This arm turns a front wheel's knuckle when the tie rod pushes it. The datum is the kingpin's axis at axle height.
- The knuckle is a barrel of C45 steel, of 40 mm radius about the wheel's axis. It reaches from 32 mm inboard to 37 mm outboard, where the brake's plate begins.
- The tie rod's ball is 125 mm behind and 30 mm inboard. Its centre stands 22 mm above axle height, on a spacer, held by an M12 bolt.
- Ball and spacer leave 12 mm for the arm, which is centred on axle height.
- The rod pushes or pulls across the bus with up to 7.2 kN.
- At 36° of inward lock, the arm must come to rest on the axle's corner, 40 mm behind and 52 mm inboard.
- One shape for left and right; twenty a year, in road spray.

The space under the ball sets 12 mm of thickness, so strength has to come from depth. I cut the arm from S355 plate and weld it to the barrel along a root about 50 mm deep. The barrel's C45 hardens and cracks beside a cold weld, so it must be preheated to about 250 °C, welded with dry low-hydrogen filler and left to cool slowly under a blanket.

From there it narrows toward the ball. The tightest place is 40 mm from the ball, where the arm is 31 mm deep: 7.2 kN × 40 mm = 288 N m gives 150 MPa. The ball also stands 22 mm above the plate's middle and twists it with 158 N m, about 135 MPa in shear. Together that is roughly 280 MPa of the steel's 355. I accept this for a peak that the steering motor reaches only briefly.

The straight inner edge lies 18.6 mm inboard of the kingpin. The axle's corner is 65.6 mm away at 52.4°, so the edge lands on it after 52.4 − 16.5 = 36°. A 25 mm radius eases the bend toward the ball.

The bolt hole is reamed to 12 mm against rattle. Turned over, the arm fits the other side.

The part in build123d (millimetres):

```python
"""Steering arm. At full lock its inner edge meets the axle's corner.

x points backward from the kingpin, y outward from the bus's middle: the kingpin stands at x = 0, y = 520.
The plate's underside lies on z = 0, so axle height is z = 6.
"""

import math
from build123d import *

ARM_BALL = (125, 490)
ARM_EDGE = 501.4
ARM_T = 12


def outline(*corners):
    """A face through corners (x, y); (x, y, r) is rounded."""
    points, rounds = [Vector(c[0], c[1]) for c in corners], []
    for k, (p, corner) in enumerate(zip(points, corners)):
        if len(corner) < 3:
            rounds.append((p, None, p))
            continue
        a, b = (points[k - 1] - p).normalized(), (points[(k + 1) % len(points)] - p).normalized()
        half = math.acos(a.dot(b)) / 2
        back = corner[2] / math.tan(half)
        rounds.append((p + a * back, p + (a + b).normalized() * (corner[2] / math.sin(half) - corner[2]), p + b * back))
    edges = []
    for (start, middle, end), (following, _, _) in zip(rounds, rounds[1:] + rounds[:1]):
        if middle is not None:
            edges.append(Edge.make_three_point_arc(start, middle, end))
        if (following - end).length > 1e-6:
            edges.append(Edge.make_line(end, following))
    return face_up(edges)


def face_up(edges):
    face = Face(Wire(edges))
    return face if face.normal_at().Z > 0 else -face


def plate(t, shape, *holes, less=()):
    """A flat piece on the XY plane. Holes: (diameter, places)."""
    with BuildPart() as piece:
        with BuildSketch():
            add(shape)
            for cut_out in less:
                add(cut_out, mode=Mode.SUBTRACT)
            for d, places in holes:
                with Locations(*places):
                    Circle(d / 2, mode=Mode.SUBTRACT)
        extrude(amount=t)
    return piece.part


result = plate(ARM_T, outline((40, ARM_EDGE), (88, ARM_EDGE, 25), (118, 468, 16), (145, 480, 14), (143, 504, 16), (40, 552)), (12, [ARM_BALL]))
```
